One side of a racing quadcopter's camera cage, this upright also carries the front of the deck and takes nose-first crashes; 1,500 left-hand pieces are needed a year. Heights are from the floor's top face and distances run forward from the arm's root screw: it stands on the 6 mm thick arm root at 0 and on the floor at 16.1 mm, each with an M3 screw from below reaching 5 mm in, and the deck, 2 mm thick, lies on it at 17.5 mm height with an M3 screw at 0 reaching 4 mm in. The 3 mm floor ends at 19.2 mm and the deck's front edge is at 2.9 mm. The camera pivots 22 mm forward and 12.5 mm up against the flat inner face, clamped by an M2 × 6 screw in a thread 4.5 mm deep; its lens barrel, 11.4 mm across with a 0.3 mm bevel round its front rim, reaches 9.3 mm from the pivot and tilts 15 to 50° up.

M3 threads run into this part's edges, so I mill it from 7075-T6 at 5 mm thick, which leaves 1 mm of metal beside each thread. Black anodising protects it outdoors.

The outline is a closed loop round the camera, 22.6 mm high. It covers the lens from above up to about 39° of tilt; at 50° the lens stands 0.5 mm proud, which I accept to keep the nose low.

At the pivot the outer face is recessed to a 2 mm web. The M2 × 6 screw then enters the camera by 4 mm of its 4.5; a 1 mm web would let it bottom before it clamped. The recess is 3 mm deep, so the head stays below the outer face. One large window lightens the rest.

A toe ahead of the floor and a step ahead of the deck, each 0.3 mm clear, back up the screws in a crash. Round reliefs free their inner corners for the cutter. Two spare M3 holes go through the sides.

The part in CadQuery (millimetres):

```python
"""Left cheek. Lies on its inner face, the recess for the camera screw upward.
X runs rearward from the root screw's axis, so places ahead of it are negative; Y runs up from the floor's top face."""

import math
import cadquery as cq

M3 = 3
M2_CLEAR = 2.2
ARM_T = 6
UPRIGHT_T = 5
DECK_H = 17.5  # clear height between the plates
BEVEL = 0.5
MOUTH_D = 3.2  # countersink of an M3 tapped hole
CORNER_R = 1.1  # smallest inside corner of the uprights
TOE_H = 2.5
CHEEK_H, CHEEK_STEP, CHEEK_TOE, CHEEK_FOOT = 22.6, -3.2, -19.5, -16.1
CHEEK = [(3, ARM_T, 0), (2.2, 12, 25), (3, DECK_H, 0), (CHEEK_STEP, DECK_H, 0), (CHEEK_STEP, 19.6, 0), (-5.2, CHEEK_H, 0),
         (-29.7, CHEEK_H, 3.5), (-35.1, 5.3, 4.5), (-20.4, -TOE_H, 0), (CHEEK_TOE, -TOE_H, 0), (CHEEK_TOE, 0, 0), (-13.3, 0, 0), (-13.3, 4.2, 2), (-8.5, ARM_T, 4)]
BRACE, RAMP_TOP, RAMP_END = (-5.8, 16.8, 1.2), (-13, 8.4, 18), (-21.5, 1.7, 1.5)
POST_WALL = [(-2.5, 13.6, 2), (-2.5, 9.4, 1.2)]
RECESS = [BRACE, *POST_WALL, RAMP_TOP, RAMP_END, (-27.3, 4.6, 1.2), (-27.3, 8.8, 2.5), (-31, 11, 1.2), (-28.2, 20, 2), (-11, 20, 1.5), (-8.2, 16.8, 1.5)]
WEB_T = 2
PIVOT = (-22, 12.5)
WEB_EDGE = [(-25, 7.2, 1.2), (-18.4, 12.4, 2.2), (-21.2, 15.2, 2.2), (-26.4, 13.6, 1.1), (-25.4, 17.1, 1.1), (-16, 17.3, 20)]
WEB_ENDS = (0.8, 0.4)  # where the web leaves the ramp and meets the brace, as shares of their lengths
MOUNT_HOLES = [(-29.8, 7.2), (-6.7, 19.5)]  # tapped M3 for accessories, and empty


def rounded(corners, z=0):
    """A closed outline at height z from corners (x, y, radius)."""
    points, spans = [cq.Vector(x, y, 0) for x, y, _ in corners], []
    for k, (_, _, r) in enumerate(corners):
        here = points[k]
        back, on = (points[k - 1] - here).normalized(), (points[(k + 1) % len(points)] - here).normalized()
        half = back.getAngle(on) / 2
        spans.append((here + back * (r / math.tan(half)), here + (back + on).normalized() * (r * (1 / math.sin(half) - 1)), here + on * (r / math.tan(half))))
    last = spans[-1][2]
    outline = cq.Workplane("XY", origin=(0, 0, z)).moveTo(last.x, last.y)
    for (start, middle, end), (_, _, r) in zip(spans, corners):
        if (start - last).Length > 1e-6:
            outline = outline.lineTo(start.x, start.y)
        if r:
            outline = outline.threePointArc((middle.x, middle.y), (end.x, end.y))
        last = end
    return outline.close()


def between(a, b, share, r):
    """A corner on the line from a to b."""
    return (a[0] + (b[0] - a[0]) * share, a[1] + (b[1] - a[1]) * share, r)


def relief(x, y, way):
    """The centre of a cutter's relief that frees the square corner at x, y; way points into the open."""
    return (x + CORNER_R * math.cos(math.radians(way)), y + CORNER_R * math.sin(math.radians(way)))


WINDOW = [*POST_WALL, RAMP_TOP, between(RAMP_TOP, RAMP_END, WEB_ENDS[0], 1.2), *WEB_EDGE, between(BRACE, POST_WALL[0], WEB_ENDS[1], 2)]

reliefs = (
    cq.Workplane("XY")
    .pushPoints([relief(CHEEK_STEP, DECK_H, 45), relief(CHEEK_TOE, 0, -45)])
    .circle(CORNER_R)
    .extrude(UPRIGHT_T)
)
cheek = (
    rounded(CHEEK).extrude(UPRIGHT_T)
    .cut(reliefs)
    .cut(rounded(WINDOW).extrude(UPRIGHT_T))
    .cut(rounded(RECESS, WEB_T).extrude(UPRIGHT_T))
    .faces("<Z or >Z").edges().chamfer(BEVEL)
)

# holes square to the cheek
cheek = (
    cheek.copyWorkplane(cq.Workplane("XY", origin=(0, 0, UPRIGHT_T)))
    .pushPoints([PIVOT]).hole(M2_CLEAR)
    .pushPoints(MOUNT_HOLES).cskHole(M3, MOUTH_D, 90, depth=RAMP_TOP[1])
)

# holes in the edges: two from below, one from above
cheek = (
    cheek.copyWorkplane(cq.Workplane("XZ", origin=(0, ARM_T, 0)))
    .pushPoints([(0, UPRIGHT_T / 2)]).cskHole(M3, MOUTH_D, 90, depth=RAMP_TOP[1])
    .copyWorkplane(cq.Workplane("XZ"))
    .pushPoints([(CHEEK_FOOT, UPRIGHT_T / 2)]).cskHole(M3, MOUTH_D, 90, depth=RAMP_TOP[1])
    .copyWorkplane(cq.Workplane("ZX", origin=(0, DECK_H, 0)))
    .pushPoints([(UPRIGHT_T / 2, 0)]).cskHole(M3, MOUTH_D, 90, depth=RAMP_TOP[1])
)

result = cheek
```
